Job: carry a spring-loaded clutch wheel, take its torque through twelve dogs, and drive a servo's output wheel. It turns on a fixed 1 mm steel pin at up to 320 rpm. Datum: the plane where the dogs' feet stand, z rearward.

- Clutch wheel: web from z -0.6 to 0 with a 2.7 mm bore. The dogs are 0.2 high and 0.6 wide with 55 degree flanks, from radius 1.85 to 2.8, in a recess 5.6 wide that ends at z 0.7. The wheel's front is at z -2.2.
- Five disc springs, bore 2.7, outside 5, lie from z -1.8 to -0.6 and must be held there. They push with 30 N at most.
- Output wheel: 20 teeth, module 0.45, 25 degrees, tip radius 4.93, root radius 3.99; axis 6.4 away, z 1 to 5.3. Ratio 20:8; its teeth are matched to yours. Root clearance 0.07.

Thrust faces stand at z -2.25 and 5.4. The clutch skips at 0.13 N m. 200,000 a year, greased.

A snap ring would need a groove and more length than the 0.4 mm in front of the springs. So I mould the pinion in acetal with a plain stem, put on wheel and springs, hold them at 1.2 mm, and form the stem's end hot into a head, 3.7 mm wide and 0.4 high.

The stem is 2.65 mm thick round a 1.05 mm bore. At 30 N it bears 30 / 4.65 mm² = 6.5 MPa, and the head's foot 30 / 3.3 mm² = 9 MPa in shear. How far the head creeps is to be tested.

The flange is 5.5 mm wide and 0.7 thick, flush in the wheel's recess. Its twelve grooves are 0.25 mm deep, 0.05 deeper than the dogs, so the flanks do the work.

Eight teeth carry 0.13 / 0.00183 = 71 N. I make them 0.81 mm thick on the 3.6 mm pitch circle, with full root fillets, and they cover the output wheel's full width. The rear end has a thrust ring and 0.05 mm of play.

The model, in CadQuery:

```python
"""Clutch pinion. Its stem carries wheel and springs, and is staked hot over the last spring, against a stop."""

import math
import cadquery as cq

LEAD_IN = 0.15
UP = 90
BACKLASH, ROOT_CLEARANCE = 0.12, 0.15  # in modules; both are small, to keep the teeth short and thick
LAST_MESH = dict(
    module=0.45, angle=25, centres=6.4, counts=(8, 20), tips=(2.34, 4.93), thick=1.8, fillets=(0.52, 0.58),
    backlash=BACKLASH, clearance=ROOT_CLEARANCE, way=UP,
)
RUNNING_PLAY = 0.05
END_PLAY = 0.1  # for what is moulded to the usual 0.1
FIRST_Z, FIRST_WIDE = 1.45, 0.8
SECOND_WIDE, THIRD_WIDE, CLUTCH_WIDE, OUTPUT_WIDE = 0.8, 1.1, 2.9, 4.3
THRUST_PLAY = 0.05  # at each of a pin's three thrust faces
WHEEL_GAP, OUTPUT_GAP = 0.2, 0.3  # the first is left between two wheels when both have floated toward each other
SECOND_Z = FIRST_Z + FIRST_WIDE + 3 * THRUST_PLAY + WHEEL_GAP
THIRD_Z = SECOND_Z + SECOND_WIDE + 4 * THRUST_PLAY + WHEEL_GAP
CLUTCH_Z = THIRD_Z + THIRD_WIDE + 3 * THRUST_PLAY + WHEEL_GAP
OUTPUT_Z = CLUTCH_Z + CLUTCH_WIDE + OUTPUT_GAP
THRUST_RING = 0.05
THRUST_INSET = 0.03
FLOOR = OUTPUT_Z + OUTPUT_WIDE + END_PLAY
LONG_PIN_D = 1
DOGS, DOG_HIGH, DOG_FOOT, DOG_RAMP, DOG_INNER, DOG_OUTER = 12, 0.2, 0.6, 55, 1.85, 2.75
DISCS = 5
DISC_FITTED = 0.24
STEM_D, STEM_HEAD, STEM_HEAD_HIGH, CLUTCH_WEB = 2.65, 3.7, 0.4, 0.6
SPRING_Z = CLUTCH_Z + STEM_HEAD_HIGH
DOG_Z = SPRING_Z + DISCS * DISC_FITTED + CLUTCH_WEB
CLUTCH_FLANGE = CLUTCH_Z + CLUTCH_WIDE - DOG_Z  # the pinion's flange lies flush in the wheel


def polar(r, angle):
    return r * math.cos(angle), r * math.sin(angle)


def involute(angle):
    return math.tan(angle) - angle


def gear_pair(module, angle, centres, counts, tips, thick, fillets, backlash, clearance, way):
    """Pinion and wheel of a mesh. The pinion shows the wheel a tooth, and the wheel shows it a gap."""
    angle, both = math.radians(angle), sum(counts)
    working = math.acos(module * both / 2 * math.cos(angle) / centres)
    wheel_thick = math.pi + both * (involute(working) - involute(angle)) - backlash - thick
    firsts = math.radians(way), math.radians(way + 180 + 180 / counts[1])
    pair = []
    thicks = thick, wheel_thick
    for count, tip, mate_tip, wide, rounding, first in zip(counts, tips, reversed(tips), thicks, fillets, firsts):
        base = module * count / 2 * math.cos(angle)
        root = centres - mate_tip - clearance * module
        foot = max(base + module / 100, root + rounding * module)
        half = wide / count + involute(angle)
        pair.append(dict(count=count, base=base, root=root, foot=foot, tip=tip, half=half, first=first))
    return pair


CLUTCH_PINION = gear_pair(**LAST_MESH)[0]


def gear_outline(count, base, root, foot, tip, half, first):
    """Involute flanks, joined by full root fillets that run tangent into them."""
    def half_at(r):
        return half - involute(math.acos(base / r))

    def side(r, middle, way):
        return cq.Vector(polar(r, middle + way * half_at(r)))

    step, slant = 2 * math.pi / count, math.acos(base / foot)
    half_gap = step / 2 - half_at(foot)
    handle = 4 / 3 * (foot * math.cos(half_gap) - root) / math.cos(half_gap + slant)
    radii = [foot + (tip - foot) * share for share in (0, 0.12, 0.35, 0.65, 1)]
    corner = side(foot, first, -1)
    outline = cq.Workplane("XY").moveTo(corner.x, corner.y)
    for k in range(count):
        middle = first + k * step
        start, end, gap = side(foot, middle, 1), side(foot, middle + step, -1), middle + step / 2
        leaving = start - cq.Vector(polar(handle, gap - half_gap - slant))
        arriving = end - cq.Vector(polar(handle, gap + half_gap + slant))
        outline = (
            outline
            .spline([side(r, middle, -1) for r in radii[1:]], includeCurrent=True)
            .threePointArc(side(tip, middle, 0), side(tip, middle, 1))
            .spline([side(r, middle, 1) for r in reversed(radii[:-1])], includeCurrent=True)
            .bezier([leaving, arriving, end], includeCurrent=True)
        )
    return outline.close()


def dogs(play=0.0):
    """The clutch's radial ridges, with a ramp on each side; with play, the grooves that take them."""
    high = DOG_HIGH + play
    top = DOG_FOOT / 2 - high / math.tan(math.radians(DOG_RAMP))
    ridge = (
        cq.Workplane("YZ")
        .polyline([(-DOG_FOOT / 2, 0), (DOG_FOOT / 2, 0), (top, high), (-top, high)])
        .close()
        .extrude(DOG_OUTER)
        .val()
    )
    return (
        cq.Workplane("XY")
        .polarArray(DOG_INNER - 4 * play, 0, 360, DOGS)
        .eachpoint(lambda place: ridge.moved(place))
    )


long, stem = FLOOR - THRUST_PLAY - DOG_Z, DOG_Z - CLUTCH_Z
pinion = (
    cq.Workplane("XY")
    .circle(DOG_OUTER)
    .extrude(CLUTCH_FLANGE)
    .union(gear_outline(**CLUTCH_PINION).extrude(long - THRUST_RING))
    .union(cq.Workplane("XY").circle(CLUTCH_PINION["root"] - THRUST_INSET).extrude(long))
    .cut(dogs(RUNNING_PLAY))
    .union(cq.Workplane("XY", origin=(0, 0, -stem)).circle(STEM_D / 2).extrude(stem))
    .union(cq.Workplane("XY", origin=(0, 0, -stem)).circle(STEM_HEAD / 2).extrude(STEM_HEAD_HIGH))
    .faces(">Z")
    .workplane(origin=(0, 0, 0))
    .cskHole(LONG_PIN_D + RUNNING_PLAY, LONG_PIN_D + 2 * LEAD_IN, 90)
)

result = pinion
```
